- Left display lens of rimless glasses. It also carries load from the temple to the bridge.
- Datum: centre of the lens, x outward, z up.
- A metal bar lies on its front at each of two mounts, centred on (−22.2, 5.8) and (22.2, 4.3) mm. Behind each, a nylon bushing puts two tubes through the lens, 3.2 mm apart along x and square to the front. The tubes are 1.38 mm, with ribs to 1.5 mm, and want holes of 1.40 to 1.45 mm.
- The nose's mid-plane is 35.5 mm inward of the datum; leave at least 8 mm free beside it.
- Front radius 130 mm, so that prescription lenses fit the same bars.
- At least 25 mm high, for progressive lenses.
- A spread temple pulls on one tube with 10 N.
- Must survive a 1.6 m drop; light weight matters.
- 40,000 a year.

Polycarbonate takes a drop that would chip a more brittle lens. The blank is moulded, hard coated on both faces, then edged and drilled as an optician would do it.

The outer holes settle the width. They lie 23.8 mm from the centre, and I want their centres at least 2 mm from the rim, so the lens is 52 mm wide. Four shallow arcs with rounded corners make it 28 mm high. The largest corner, 12 mm in radius, is the lower one beside the nose.

An even 2 mm between concentric faces gives a lens with practically no power, and about 1,250 mm² × 2 mm × 1.2 mg = 3 g. The holes are 1.4 mm, drilled square to the curved front so that the bar sits down on it. Their mouths are opened to 1.6 mm on both faces, because a sharp drilled edge is where polycarbonate starts to crack. A 0.2 mm bevel takes the edge off the rim.

The model, in FreeCAD:

```python
"""Left lens."""

from math import asin, degrees, sqrt

import FreeCAD as App
import Part
from FreeCAD import Vector

LENS_W = 52
LENS_CORNERS = [(25.5, 10), (-26, 10), (-20, -10.5), (25.5, -8.5)]
LENS_CORNER_R = [3, 6, 12, 7]
LENS_SIDE_R = [85, 30, 60, 85]  # top, nose side, bottom, temple side
LENS_T, FRONT_R = 2, 130  # plano display lens on a base 4 curve
BEVEL = 0.2  # safety bevel on both edges of the rim
INNER_MOUNT, OUTER_MOUNT = (-22.2, 5.8), (22.2, 4.3)
HOLE_D, PIN_PITCH = 1.4, 3.2  # the opticians' standard hole for 1.4 mm twin bushings
HOLE_MOUTH_D = 1.6  # chamfer on both faces

Y = Vector(0, 1, 0)


def mount(x, z):
    """A frame on the front of the lens, with y square into it."""
    turn = App.Rotation(Vector(0, 0, 1), degrees(asin(x / FRONT_R))) * App.Rotation(
        Vector(1, 0, 0), -degrees(asin(z / FRONT_R))
    )
    return App.Placement(Vector(0, 0, 0), turn, Vector(0, FRONT_R, 0))


PAIR = [
    App.Placement(Vector(-PIN_PITCH / 2, 0, 0), App.Rotation()),
    App.Placement(Vector(PIN_PITCH / 2, 0, 0), App.Rotation()),
]
MOUNTS = [mount(*INNER_MOUNT), mount(*OUTER_MOUNT)]


def circle_point(centre, radius, towards):
    """The point of a circle that lies towards another point."""
    return centre + (towards - centre).normalize() * radius


def arc(centre, radius, start, end):
    """The shorter arc between two points of a circle."""
    middle = circle_point(centre, radius, (start + end) * 0.5)
    return Part.Arc(start, middle, end).toShape()


def side_centre(start, end, radius):
    """The centre of a side that bulges out of the lens."""
    chord = end - start
    inward = Vector(chord.z, 0, -chord.x).normalize() * -1
    return (start + end) * 0.5 + inward * sqrt(radius**2 - (chord.Length / 2) ** 2)


def corner_centre(corner, radius, c1, r1, c2, r2):
    """The centre of a round that touches two sides from inside."""
    d1, d2 = r1 - radius, r2 - radius
    line = c2 - c1
    gap = line.Length
    line.normalize()
    along = (d1**2 - d2**2 + gap**2) / (2 * gap)
    across = line.cross(Y) * sqrt(d1**2 - along**2)
    foot = c1 + line * along
    return min(foot + across, foot - across, key=lambda p: (p - corner).Length)


def lens_outline():
    """The left lens's shape: four arcs with rounded corners."""
    corners = [Vector(x, 0, z) for x, z in LENS_CORNERS]
    sides = []
    for i, radius in enumerate(LENS_SIDE_R):
        start, end = corners[i], corners[(i + 1) % 4]
        chord = end - start
        # the corners run so that the inside is on the left
        inward = Vector(-chord.z, 0, chord.x).normalize()
        rise = sqrt(radius**2 - (chord.Length / 2) ** 2)
        sides.append(((start + end) * 0.5 + inward * rise, radius))
    rounds = [
        (corner_centre(corners[i], radius, *sides[i - 1], *sides[i]), radius)
        for i, radius in enumerate(LENS_CORNER_R)
    ]
    edges = []
    for i in range(4):
        before = circle_point(*sides[i - 1], rounds[i][0])
        start = circle_point(*sides[i], rounds[i][0])
        end = circle_point(*sides[i], rounds[(i + 1) % 4][0])
        edges.append(arc(*rounds[i], before, start))
        edges.append(arc(*sides[i], start, end))
    return Part.Face(Part.Wire(edges))


def meniscus(outline):
    """An outline cut from the curved lens stock."""
    centre = Vector(0, FRONT_R, 0)
    blank = outline.translated(Y * (-LENS_W / 4)).extrude(Y * (LENS_W / 2))
    return (
        blank.common(Part.makeSphere(FRONT_R, centre))
        .cut(Part.makeSphere(FRONT_R - LENS_T, centre))
        .Solids[0]
    )


lens = meniscus(lens_outline())
rim = [e for f in lens.Faces if isinstance(f.Surface, Part.Sphere) for e in f.Edges]
lens = lens.makeChamfer(BEVEL, rim)

# a hole with a 90 degree mouth at each end, run out past both faces
hole_r, mouth_r = HOLE_D / 2, HOLE_MOUTH_D / 2
mouth_depth = mouth_r - hole_r
profile = [
    (0, -1),
    (mouth_r, -1),
    (mouth_r, 0),
    (hole_r, mouth_depth),
    (hole_r, LENS_T - mouth_depth),
    (mouth_r, LENS_T),
    (mouth_r, LENS_T + 1),
    (0, LENS_T + 1),
    (0, -1),
]
drill = Part.Face(Part.makePolygon([Vector(x, y, 0) for x, y in profile])).revolve(
    Vector(0, 0, 0), Y, 360
)
for at in MOUNTS:
    for hole in PAIR:
        pin = drill.copy()
        pin.Placement = at.multiply(hole)
        lens = lens.cut(pin)

result = lens
Part.show(result)
```
